- Holds the rear bearing of a servo motor in its end shield, so that the shaft can't shift forward and alter the encoder's gap.
- Bearing: outer ring 35 mm outside and about 30 mm inside at its face; inner ring 21.4 mm, turning at 3000 rpm. Its face stands 0.25 mm proud of the shield.
- Shield: three 3.4 mm holes at radius 21.5 mm, at 90, 210 and 330°. M3 x 16 screws come through from the far side, with 13 mm from under their heads to the bearing's face.
- An earth wire passes the shield in a 3.4 mm hole at radius 24 mm, at 124°, which must stay open.
- Room in front of the bearing: 5 mm, where live wires begin.
- Load: 98 N forward.
- Dry, about 105 °C. 20,000 a year.

Only the outer ring may be touched, and the screws arrive from behind, so the part is a ring that carries its own threads. The 30 mm bore leaves 4.3 mm all round the turning inner ring.

The screws reach 3.0 mm past the bearing's face. A plate 3.04 mm thick uses all of that for thread, and the tips don't stand out toward the live wires. Shared by three screws, 98 N is 33 N each, so the thickness comes from the thread and not from bending.

A full disc out to the screws would cover the earth wire's hole. I keep the ring at 43 mm, which passes the hole's edge by 0.8 mm, and add three ears of 4 mm radius for the screws, blended at 2 mm.

DC01 steel suits a flat blank. One stroke of a compound die gives bore and outline together. The holes are then drilled and tapped in a jig, and the plate is zinc plated.

The part in CadQuery (millimetres):

```python
"""Bearing retainer. Three screws from the shield's outside draw it onto the bearing's outer ring."""

import math
import cadquery as cq

RETAINER_R, RETAINER_ANGLES, RETAINER_D, RETAINER_BORE, RETAINER_EAR, RETAINER_T = 21.5, (90, 210, 330), 43, 30, 4, 3.04
EAR_FILLET = 2


def polar(radius, angle):
    return radius * math.cos(math.radians(angle)), radius * math.sin(math.radians(angle))


RETAINER_SCREWS = [polar(RETAINER_R, a) for a in RETAINER_ANGLES]


def retainer_outline():
    disc_r = RETAINER_D / 2
    # The fillet's centre lies at these distances from the disc's and the ear's centres
    from_disc, from_ear = disc_r + EAR_FILLET, RETAINER_EAR + EAR_FILLET
    spread = math.degrees(
        math.acos((from_disc**2 + RETAINER_R**2 - from_ear**2) / (2 * from_disc * RETAINER_R))
    )

    def ear_end(angle, side):
        ex, ey = polar(RETAINER_R, angle)
        fx, fy = polar(from_disc, angle + side * spread)
        k = RETAINER_EAR / from_ear
        return ex + (fx - ex) * k, ey + (fy - ey) * k

    outline = cq.Workplane("XY").moveTo(*polar(disc_r, RETAINER_ANGLES[-1] + spread))
    for a in RETAINER_ANGLES:
        outline = (
            outline.threePointArc(polar(disc_r, a - 60), polar(disc_r, a - spread))
            .tangentArcPoint(ear_end(a, -1), relative=False)
            .threePointArc(polar(RETAINER_R + RETAINER_EAR, a), ear_end(a, 1))
            .tangentArcPoint(polar(disc_r, a + spread), relative=False)
        )
    return outline.close()


plate = (
    retainer_outline()
    .pushPoints([(0, 0)])
    .circle(RETAINER_BORE / 2)
    .pushPoints(RETAINER_SCREWS)
    .circle(1.5)
    .extrude(RETAINER_T)
)

result = plate
```
